Two snip blades turn on this bolt, and its nut sets the gap between them. Lengths are measured from the seat under the head.

- Washer: 0 to 1 mm, 14 mm outside, 8 mm bore.
- Fixed blade: from 1 mm, 8 mm bore.
- Moving blade: ends at 7.48 mm, 8 mm bore. The blades meet at about 4.2 mm.
- Behind it: a 1.6 mm washer with 6.4 mm bore, then an M6 lock nut 7 mm high, which must be fully engaged.
- Side load between the blades: up to 3.7 kN, with small swings of 12°.
- Sideways play small enough for a clean cut.
- At least 0.3 mm of blade wear can be taken up.
- The owner holds the bolt with an ordinary metric key from the front.
- Workshop use, greased; 40,000 a year.

A plain M6 screw would let the blades rock on its thread, so the bolt has a separate ground journal of 7.95 mm, 0.05 mm under the bores. The journal is 6.98 mm long and ends 0.5 mm inside the moving blade. The nut therefore always clamps the blades and never the journal's end, which leaves 0.5 mm for wear.

At the joint between the blades, 3.7 kN over 49.6 mm² is 75 MPa in shear. Boron steel 23MnB4 suits both steps of the making: it is cold-headed soft, then hardened before the journal is ground.

The 18 mm below the head pass both blades, the washers and the whole nut, and stand 1.9 mm beyond. The domed head is 10.5 mm across and 3.3 mm high, with no corners to catch the hand. Its socket takes a 4 mm key, 2.1 mm deep.

The part in OpenSCAD (millimetres):

```openscad
// Pivot bolt.

$fn = 96;

PLATE = 3.42;  // 10 gauge cold-rolled strip
GRIND = 0.2;  // taken off the inner faces of the blades
BLADE_GAP = 0.04;  // between the blades at the bolt, set by the nut
BOLT_BORE = 8;  // in both blades
BOLT_PLAY = 0.05;
HEAD_D = 10.5;  // button head as ISO 7380 M6
HEAD_HIGH = 3.3;
HEAD_RIM = 0.5;
HEAD_FLAT = 5.2;
SOCKET = 4.05;  // for a 4 mm hexagon key, ISO 2936
SOCKET_DEEP = 2.1;
THREAD = 6;
BOLT_LONG = 18;
BOLT_CHAMFER = 0.6;
WASHER_THICK = 1;
REAR_Z = 2 * GRIND - BLADE_GAP;
JOURNAL_LONG = WASHER_THICK + 2 * PLATE - REAR_Z - 0.5;  // it ends inside the rear blade, so that wear can be taken up
eps = 0.01;

journal = (BOLT_BORE - BOLT_PLAY) / 2;

// Points strictly between a and b on an arc of radius r, counterclockwise
function arc_between(a, b, r, steps = 16) =
    let (
        chord = b - a,
        half = norm(chord) / 2,
        centre = (a + b) / 2
            + [-chord[1], chord[0]] / norm(chord) * sqrt(r * r - half * half),
        start = atan2(a[1] - centre[1], a[0] - centre[0]),
        sweep = 2 * asin(half / r)
    )
    [for (i = [1 : steps - 1])
        let (t = start + sweep * i / steps)
        centre + r * [cos(t), sin(t)]];

module bolt() {
    rim = [HEAD_D / 2, HEAD_RIM];
    flat = [HEAD_FLAT / 2, HEAD_HIGH];

    rotate_extrude()
        polygon(concat(
            [rim],
            arc_between(rim, flat, HEAD_D / 2),
            [
                flat,
                [0, HEAD_HIGH],
                [0, -BOLT_LONG],
                [THREAD / 2 - BOLT_CHAMFER, -BOLT_LONG],
                [THREAD / 2, -BOLT_LONG + BOLT_CHAMFER],
                [THREAD / 2, -JOURNAL_LONG],
                [journal, -JOURNAL_LONG],
                [journal, 0],
                [HEAD_D / 2, 0]
            ]
        ));
}

module socket() {
    translate([0, 0, HEAD_HIGH - SOCKET_DEEP])
        cylinder(d = SOCKET / cos(30), h = SOCKET_DEEP + eps, $fn = 6);
}

difference() {
    bolt();
    socket();
}
```
